The wrist motor of a robot stands on its strain wave reducer, and this piece goes between them. Both are bought, so their faces are fixed.

Heights count from the top of the reducer's flange. The flange is 138 mm across, with a spigot 90 mm wide and 3 mm high. Eight M6 screws on a 125 mm circle come from above and go on through the flange into the forearm, so they hold the reducer too; each sees about 1.3 kN. Their heads are 10 mm across. The reducer's input hub, 34 mm thick, turns and reaches up to 39 mm.

The motor has a 90 mm square flange, an 80 mm pilot 3 mm high, four M6 screws on a 100 mm circle and a 19 mm shaft, 35 mm long, which plugs into the hub. Motor and reducer must share one axis. All of it stands in a round well of 148 mm. 60 pieces a year.

Two centring faces on one axis make this a turned part. I take 6061-T6 bar, which is light at the end of a long arm, and turn it in two chuckings; the screw holes are drilled in a jig.

The height is 45 mm. The turning hub ends 6 mm below the motor's face, and 29 mm of the shaft still sit in it. A 50 mm bore leaves 8 mm round the hub.

Below, a recess 90 mm wide and 4 mm deep fits over the reducer's spigot. On top, one of 80 x 4 mm takes the motor's pilot. Each is 1 mm deeper than needed, so the flat faces meet first.

The flange, 138 mm wide and 15 mm thick, has eight 6.6 mm holes for the long screws. Above it the body narrows to 112 mm, which clears their heads by 1.5 mm and leaves 3 mm of wall outside the motor's M6 threads. These are 15 mm deep.

The model, in FreeCAD:

```python
"""Wrist adapter."""

import math
import FreeCAD as App
import Part
from FreeCAD import Vector

PITCH = {3: 0.5, 4: 0.7, 5: 0.8, 6: 1, 8: 1.25, 10: 1.5, 12: 1.75, 16: 2}
TAP_DRILL = {3: 2.5, 4: 3.3, 5: 4.2, 6: 5, 8: 6.8, 10: 8.5, 12: 10.2, 16: 14}
CLEAR = {3: 3.4, 4: 4.5, 5: 5.5, 6: 6.6, 8: 9, 10: 11, 12: 13.5, 16: 18}
LEAD_IN = 0.5
SMALL_THREAD = 15


def circle_of(count, d, start=0):
    """Points evenly spaced on a bolt circle."""
    return [(d / 2 * math.cos(a), d / 2 * math.sin(a)) for a in (math.radians(start + 360 * k / count) for k in range(count))]


SMALL_RECESS = 4
SMALL_PILOT = 80
SMALL_BOLTS = circle_of(4, 100, 45)
WAVE_D = 138
WAVE_BOLTS = circle_of(8, 125, 22.5)
ADAPTER_H, ADAPTER_FLANGE, ADAPTER_BOSS, ADAPTER_BORE, ADAPTER_RECESS = 45, 15, 112, 50, (90, 4)
UP = Vector(0, 0, 1)
DOWN = Vector(0, 0, -1)


def at_height(points, z):
    return [Vector(x, y, z) for x, y in points]


def tap_drill_depth(d, depth):
    return depth + 2 * PITCH[d]


def blind_thread(d, depth, at):
    """A tapped hole down from a point, ending in the drill's point."""
    r, deep = TAP_DRILL[d] / 2, tap_drill_depth(d, depth)
    thread = Part.makeCylinder(d / 2, depth, at, DOWN)
    drill = Part.makeCylinder(r, deep - depth, at + DOWN * depth, DOWN)
    point = Part.makeCone(r, 0, r * math.tan(math.radians(20)), at + DOWN * deep, DOWN)
    return thread.multiFuse([drill, point])


def pocket(d, depth, at, direction):
    """A round pocket with a lead-in, going from a point into the piece."""
    lead_in = Part.makeCone(d / 2 + LEAD_IN, d / 2, LEAD_IN, at, direction)
    wall = Part.makeCylinder(d / 2, depth - LEAD_IN, at + direction * LEAD_IN, direction)
    return lead_in.fuse(wall)


flange = Part.makeCylinder(WAVE_D / 2, ADAPTER_FLANGE)
boss = Part.makeCylinder(ADAPTER_BOSS / 2, ADAPTER_H)
part = flange.fuse(boss).removeSplitter()
part = part.cut(Part.makeCylinder(ADAPTER_BORE / 2, ADAPTER_H))
part = part.cut(pocket(SMALL_PILOT, SMALL_RECESS, Vector(0, 0, ADAPTER_H), DOWN))
part = part.cut(pocket(*ADAPTER_RECESS, Vector(0, 0, 0), UP))
for p in at_height(SMALL_BOLTS, ADAPTER_H):
    part = part.cut(blind_thread(6, SMALL_THREAD, p))
for p in at_height(WAVE_BOLTS, 0):
    part = part.cut(Part.makeCylinder(CLEAR[6] / 2, ADAPTER_FLANGE, p))

result = part.removeSplitter()
Part.show(result)
```
